At each end of a permanent-magnet rotor we need a disc from which metal can be drilled to balance it, two per motor and 4,000 a year. It sits on a 48.05 mm steel shaft seat in a 6 mm space between the magnet pack, whose magnets reach 97 mm diameter, and a 55 mm collar or a circlip. The rotor turns at 3,000 rpm, runs up to 100 K above assembly temperature and has to pass through a 100 mm stator bore.

The disc lies 0.25 mm from the ends of the magnets, and ordinary steel there would short part of their flux. Stainless 303 is practically non-magnetic and turns easily from hollow bar.

At 96 mm across it puts the balancing metal far out, and still passes the stator bore with 2 mm to spare all round. The full 6 mm thickness gives depth to drill into.

The bore is honed to 48 mm, 0.05 mm under the shaft, so the disc goes on warm and needs no key. In service 303 grows more than the shaft, by 48 × 5.8e-6 × 100 = 0.03 mm, which still leaves 0.02 mm of grip. All four edges have a 0.5 mm chamfer to lead it onto the seat.

CAD program (build123d, mm):

```python
"""Balancing disc."""

from build123d import *

LEAD_IN = 0.5
HUB_BORE = 48
DISC_D, DISC_T = 96, 6


def outline(rows):
    """A turned outline as (radius, z) points, with its chamfers."""
    points, out = [Vector(row[0] / 2, row[1]) for row in rows], []
    for k, (row, p) in enumerate(zip(rows, points)):
        ends = [p + (points[j % len(rows)] - p).normalized() * row[2] for j in (k - 1, k + 1)] if len(row) > 2 else [p]
        out += [(e.X, e.Y) for e in ends]
    return out


def ring_rows(bore, d, length, edge=LEAD_IN):
    return [(bore, 0, edge), (d, 0, edge), (d, length, edge), (bore, length, edge)]


class Turned(BasePartObject):
    """An outline revolved about z."""

    def __init__(self, rows, mode=Mode.ADD):
        section = Face(Wire.make_polygon([(r, 0, z) for r, z in outline(rows)]))
        super().__init__(Solid.revolve(section, 360, Axis.Z), mode=mode)


with BuildPart() as disc:
    Turned(ring_rows(HUB_BORE, DISC_D, DISC_T))

result = disc.part
```
